The front bumper of a 13.4 kg robotic mower meets obstacles at 0.47 m/s, slides 15 mm back, also when struck on one corner, and returns. From a datum at the rear middle guide, on the chassis's underside 125.5 mm above the lawn, four guide posts 8.6 mm thick, with 15 mm washers, stand at 0 and 80 mm ahead on the centre line, ending 18 mm down, and at 44 mm ahead by 141 mm to either side, ending 4 mm down; two springs 13 mm across and 38 mm long, 58 N each at full stroke, lie 24 mm to either side and 8 mm down, their rear ends 90 mm ahead against 3 mm wide chassis lugs. It carries an 8 × 4 mm magnet 53 mm ahead, within 2 mm of the underside, and stays clear of casters sweeping 73 mm about points 33 mm ahead and 100 mm to either side, 22 mm down at their highest; it lets a driver reach a screw of the body shell from below, 112 mm ahead on the centre line; it may hang 85 mm down, and 30,000 are made yearly.

A corner knock must register too, so the bumper floats instead of sliding on rails. Its four slots are 24.4 mm long for the 15 mm stroke; round the 8.6 mm posts, the two end slots are 11 mm wide and the two middle ones 12.4 mm. That play lets it swing about the far guide, and the round slot ends centre it again. Middle slots of 11 mm would stop the swing short: 2.4 mm of play on posts 80 mm apart allows 1.7°, which takes the struck corner, 333 mm from the far guide, back by 10 mm instead of 15. From there the bumper would have to slide askew, and it would jam once friction passes 80 / (2 × 192) = 0.21, as dry plastic can. With 3.8 mm of play it can swing by 2.7°, which lets the corner back by 333 × 3.8 / 80 = 15.8 mm, more than the full stroke.

The wider swing asks something of the parts around it. The gap between each spring's shoulders is 7.6 mm, since at 6.6 mm they would catch the chassis lug. In a 12.4 mm slot a 15 mm washer can miss the far edge by 0.6 mm, so the chassis's designer is asked for 20 mm washers under the two middle posts. The left end slides over a tongue of the side skirt with 1.1 mm to spare, but swings inward by almost 4 mm, so the skirt's designer is asked to set that tongue 3 mm further in, which makes the gap 4.1 mm.

It is one ASA moulding, 384 mm wide, with a skin of about 2 mm at the lower edge, 4 mm at the crease and 3 mm above it. A tray behind the nose holds the springs: shoulders keep each one in until the chassis lug, passing between them, takes over. The same tray carries the magnet's seat.

Eighteen ribs at 15 mm pitch stiffen the skin and stand out below it as a comb. The four middle ones run on under the tray and carry a knock straight to the springs. The outermost ones are cut back round the casters' sweep, with the full stroke allowed for. Above the crease, the ends lean by about 3° for the mould.

The part in CadQuery (millimetres):

```python
"""Bumper. x runs forward from the rear axle, y to the left and z up from the lawn; the brief's datum lies at (285, 0, 125.5)."""

import math
import cadquery as cq

SKIN = 3  # wall of the outer panels
DRAFT = 1.5
SKIN_R = SKIN / 2
ROOT_R = 0.8
FAR = 260  # beyond every panel, across the mower
BOSS_D = 8.6
SIDES = (1, -1)  # left, right
NOSE = [(456, 0, 300), (404, 192, 150), (100, 192, 0)]
NOSE_X, RAKE = 400, 2
BUMPER_END, BUMPER_TOP, BUMPER_LIP, BUMPER_CREASE = 260, 125, -30, 73
BUMPER_OUTSIDE = [(42, -2.3), (59, -1.8, RAKE), (BUMPER_CREASE, 0, RAKE), (BUMPER_CREASE + 2, -0.03, RAKE), (112, -4, RAKE), (BUMPER_TOP, -22)]
BUMPER_INSIDE = [(40, -3.9), (BUMPER_CREASE, -4.3, RAKE), (110.3, -7, RAKE), (BUMPER_TOP - SKIN, -23.2)]
BUMPER_SIDE = [(BUMPER_END, 67.7), (BUMPER_END + 0.6, 45), (280, 45), (310, 49), (390, 50), (393, 59.8), (470, 62.5), (470, 140), (331, 140), (272, 104), (BUMPER_END + 2.1, 104)]  # the ends lean for the mould: by 1.5° below the crease, by about 3° above it
TEETH, TOOTH_PITCH, TOOTH_TIP, TOOTH_T, TOOTH_DEPTH = 18, 15, 51, 1.5, -16
TRAY, TRAY_Z, BUMPER_TRAVEL = (272, 416, 34.5), 108, 15  # spring tray behind the nose; springs and braking stop the mower within this travel
TRAY_GUSSET = [(390, TRAY_Z + 1), (432, 68), (432, 116.5), (420, BUMPER_TOP - 1.5), (390, BUMPER_TOP - 1.5)]
MIDDLE_GUIDES, END_GUIDES = [(285, 0, TRAY_Z), (365, 0, TRAY_Z)], [(329, 141, BUMPER_TOP - SKIN)]  # x, y and underside at each slot
SLOT_L, MIDDLE_SLOT_W, END_SLOT_W = BUMPER_TRAVEL + BOSS_D + 0.8, 12.4, 11  # the bumper floats, so that a knock on one corner swings it about the other; the slots' round ends stop and centre it
SPRING_Y = 24
SPRING_D = 13
SPRING_X = (374.6, 412.6)
SPRING_CAGE_X = SPRING_X[0] - 1
SPRING_CAGE_GAP = 7.6  # passes the chassis lug, also when the bumper swings
MAGNET, MAGNET_SEAT_D = (8, 4), 8.1  # the magnet's diameter and height, and the bore of its seat
SHELL_POSTS = [(193, 149, 176), (256, 149, 157), (397, 0, 143)]  # x, y, seat
CASTER_X = 318
CASTER_Y = 100
CASTER_SWEEP = 73  # kept free round each swivel
SENSOR_AT = (338, 0, 138)
BUMPER_MAGNET_Z = BUMPER_TOP - 1 - MAGNET[1]


def tan(degrees):
    return math.tan(math.radians(degrees))


def pairs(spots):
    """Each spot on the left, then its twin on the right."""
    return [(x, side * y, *rest) for x, y, *rest in spots for side in SIDES if y or side > 0]


def both(half):
    """A whole outline from its left half, which runs from front to rear."""
    return [*half, *((x, -y, r) for x, y, r in reversed(half) if y)]


def box(x0, x1, y0, y1, r=0):
    return [(x0, y0, r), (x1, y0, r), (x1, y1, r), (x0, y1, r)]


def shifted(corners, off):
    """Corners (x, y, radius), counter-clockwise, moved outward by off."""
    out, points = [], [cq.Vector(x, y) for x, y, _ in corners]
    for k, (p, (_, _, r)) in enumerate(zip(points, corners)):
        a, b = (p - points[k - 1]).normalized(), (points[(k + 1) % len(points)] - p).normalized()
        q = p + cq.Vector(a.y + b.y, -a.x - b.x) * (off / (1 + a.dot(b)))
        out.append((q.x, q.y, r and max(r + off * math.copysign(1, a.cross(b).z), 0.3)))
    return out


def outline(corners, off=0):
    """A closed wire of lines and corner arcs."""
    corners = shifted(corners, off)
    points, turns = [cq.Vector(x, y) for x, y, _ in corners], []
    for k, (p, (_, _, r)) in enumerate(zip(points, corners)):
        a, b = (points[k - 1] - p).normalized(), (points[(k + 1) % len(points)] - p).normalized()
        half = math.acos(a.dot(b)) / 2
        turns.append((p + a * (r / math.tan(half)), p + (a + b).normalized() * (r / math.sin(half) - r), p + b * (r / math.tan(half))) if r else (p,))
    edges = []
    for turn, following in zip(turns, turns[1:] + turns[:1]):
        edges += [cq.Edge.makeThreePointArc(*turn)] if len(turn) > 1 else []
        edges.append(cq.Edge.makeLine(turn[-1], following[0]))
    return cq.Wire.assembleEdges(edges)


def stack(corners, *levels):
    """A solid through one outline at several levels (z, outward offset, and a rake about the nose if it has one)."""
    wires = []
    for z, off, *rake in levels:
        place = cq.Location((NOSE_X, 0, z)) * cq.Location((0, 0, 0), (0, 1, 0), -sum(rake)) * cq.Location((-NOSE_X, 0, 0))
        wires.append(outline(corners, off).moved(place))
    return cq.Workplane(obj=cq.Solid.makeLoft(wires, True))


def drafted(corners, z0, z1, draft=DRAFT):
    """The outline holds at z0, and narrows toward z1."""
    return stack(corners, (z0, 0), (z1, -abs(z1 - z0) * tan(draft)))


def across(corners, y0=-FAR, y1=FAR):
    """A side outline (x, z), run across the mower."""
    return cq.Workplane("XZ", origin=(0, y1, 0)).polyline(corners).close().extrude(y1 - y0)


def pin(x, y, d, z0, z1, draft=0):
    """A boss or a cored hole: d across at z0, narrowing toward z1."""
    at, high = cq.Location(cq.Plane((x, y, z0), (1, 0, 0), (0, 0, z1 - z0))), abs(z1 - z0)
    solid = cq.Solid.makeCone(d / 2, d / 2 - high * tan(draft), high) if draft else cq.Solid.makeCylinder(d / 2, high)
    return cq.Workplane(obj=solid.moved(at))


def rib(a, b, t, z0, z1):
    """A rib from a to b: t thick at its crest z1, thicker at its root z0."""
    a, b = cq.Vector(*a), cq.Vector(*b)
    along = (b - a).normalized() * (t / 2)
    side = cq.Vector(-along.y, along.x)
    corners = [(p.x, p.y, 0) for p in (a - along - side, b + along - side, b + along + side, a - along + side)]
    return drafted(corners, z1, z0, draft=-0.6)


def oblong(length, width, r, x=0, y=0):
    return box(x - length / 2, x + length / 2, y - width / 2, y + width / 2, r)


def centred(x0, x1, half):
    return box(x0, x1, -half, half)


def together(parts):
    """Several parts on one workplane."""
    return cq.Workplane().newObject([part.val() for part in parts])


def inside_corners(body, longer=0):
    """The edges at which two faces meet in a hollow angle."""
    solid, sides = body.val(), {}
    for face in body.faces().vals():
        for edge in face.Edges():
            normal = face.normalAt(edge.positionAt(0.5)).normalized()
            sides.setdefault(edge.hashCode(), []).append((edge, normal))

    def hollow(edge, a, b):
        # at a hollow angle, a small step out of one face and into the other ends in the material
        return a.cross(b).Length > 0.3 and solid.isInside(edge.positionAt(0.5) + (a - b) * 0.05)

    return body.newObject([
        edge for (edge, normal), *others in sides.values()
        if edge.Length() > longer and any(hollow(edge, normal, other) for _, other in others)
    ])


plan = both(NOSE)
bumper = stack(plan, *BUMPER_OUTSIDE).cut(stack(plan, *BUMPER_INSIDE))
bumper = inside_corners(bumper).fillet(SKIN).clean()
bumper = bumper.cut(stack(plan, (100, BUMPER_LIP), (130, BUMPER_LIP))).intersect(across(BUMPER_SIDE))

# the comb: ribs that run down the inside and stand out under the nose
reach = (
    stack(plan, (TOOTH_TIP, -5.5), (58, -3.2), (BUMPER_CREASE, -3.2, RAKE), (111, -5.8, RAKE), (BUMPER_TOP - 1.5, -22.6))
    .cut(stack(plan, (40, TOOTH_DEPTH + 1), (130, TOOTH_DEPTH)))
    .cut(together(pin(x + BUMPER_TRAVEL, y, 2 * CASTER_SWEEP, TOOTH_TIP - 1, TRAY_Z + 30, 0.6) for x, y in pairs([(CASTER_X, CASTER_Y)])))
    .union(across(TRAY_GUSSET, -2 * TOOTH_PITCH, 2 * TOOTH_PITCH))  # the four middle ones run on under the tray, and carry a knock to the springs
)
teeth = [(k - (TEETH - 1) / 2) * TOOTH_PITCH for k in range(TEETH)]
bumper = bumper.union(reach.intersect(together(rib((330, y), (450, y), TOOTH_T, 126, TOOTH_TIP - 1) for y in teeth)))
bumper = inside_corners(bumper, 30).fillet(ROOT_R).clean()

# spring tray and guide tabs
tray = drafted(centred(TRAY[0] - 10, TRAY[1], TRAY[2]), BUMPER_TOP, TRAY_Z, draft=1)
bumper = bumper.union(tray.intersect(across([(x, z) for x, z, _ in box(TRAY[0], 500, 100, 130)])))
bumper = bumper.cut(drafted(centred(TRAY[0] - 10, SPRING_X[1], TRAY[2] - SKIN - 0.4), TRAY_Z + SKIN, BUMPER_TOP + 1, draft=-1))
bumper = inside_corners(bumper, 100).fillet(SKIN_R).clean()
bumper = (
    inside_corners(bumper, 12)
    .filter(lambda edge: edge.positionAt(0.5).z < TRAY_Z + 0.1 or abs(edge.positionAt(0.5).x - TRAY[1]) < 1)
    .fillet(ROOT_R)
    .clean()
)
bumper = bumper.union(together(
    rib((SPRING_CAGE_X - 1.5, y), (SPRING_X[1], y), 1.8, TRAY_Z + 1, BUMPER_TOP - 1)
    for _, y in pairs([(0, SPRING_Y - SPRING_D / 2 - 1.4)])
))
bumper = bumper.union(together(
    drafted(oblong(2.4, 4.5, 0, SPRING_CAGE_X - 1.3, y + way * (SPRING_CAGE_GAP + 4.5) / 2), BUMPER_TOP - 1, TRAY_Z + 1, draft=-0.6)
    for _, y in pairs([(0, SPRING_Y)]) for way in SIDES
))
bumper = bumper.union(together(
    drafted(oblong(26 + BUMPER_TRAVEL, 40, 5, x + BUMPER_TRAVEL / 2, y + math.copysign(9, y)), BUMPER_TOP, z)
    .intersect(stack(plan, (110, -26), (130, -26)))
    for x, y, z in pairs(END_GUIDES)
))
bumper = bumper.cut(together(
    stack(oblong(SLOT_L, wide, 0.48 * wide, x + BUMPER_TRAVEL / 2, y), (z - 1, 0), (z + SKIN + 1, 0))
    for guides, wide in ((MIDDLE_GUIDES, MIDDLE_SLOT_W), (END_GUIDES, END_SLOT_W)) for x, y, z in pairs(guides)
))
bumper = bumper.cut(pin(*SHELL_POSTS[-1][:2], 9, TRAY_Z - 1, TRAY_Z + SKIN + 1))  # lets a driver through to the shell's screw
bumper = bumper.union(pin(SENSOR_AT[0], 0, 11.6, BUMPER_TOP - 1, TRAY_Z + 1, -1))
bumper = (
    inside_corners(bumper, 25)
    .filter(lambda edge: abs(edge.positionAt(0.5).y) < SPRING_Y - SPRING_D / 2 - 1.4)
    .fillet(ROOT_R)
    .clean()
)
bumper = bumper.cut(together([
    pin(SENSOR_AT[0], 0, MAGNET_SEAT_D, BUMPER_TOP - 1, BUMPER_MAGNET_Z, 0.55),
    pin(SENSOR_AT[0], 0, 6.4, BUMPER_TOP - 3, TRAY_Z + SKIN, 1),
]))

result = bumper
```
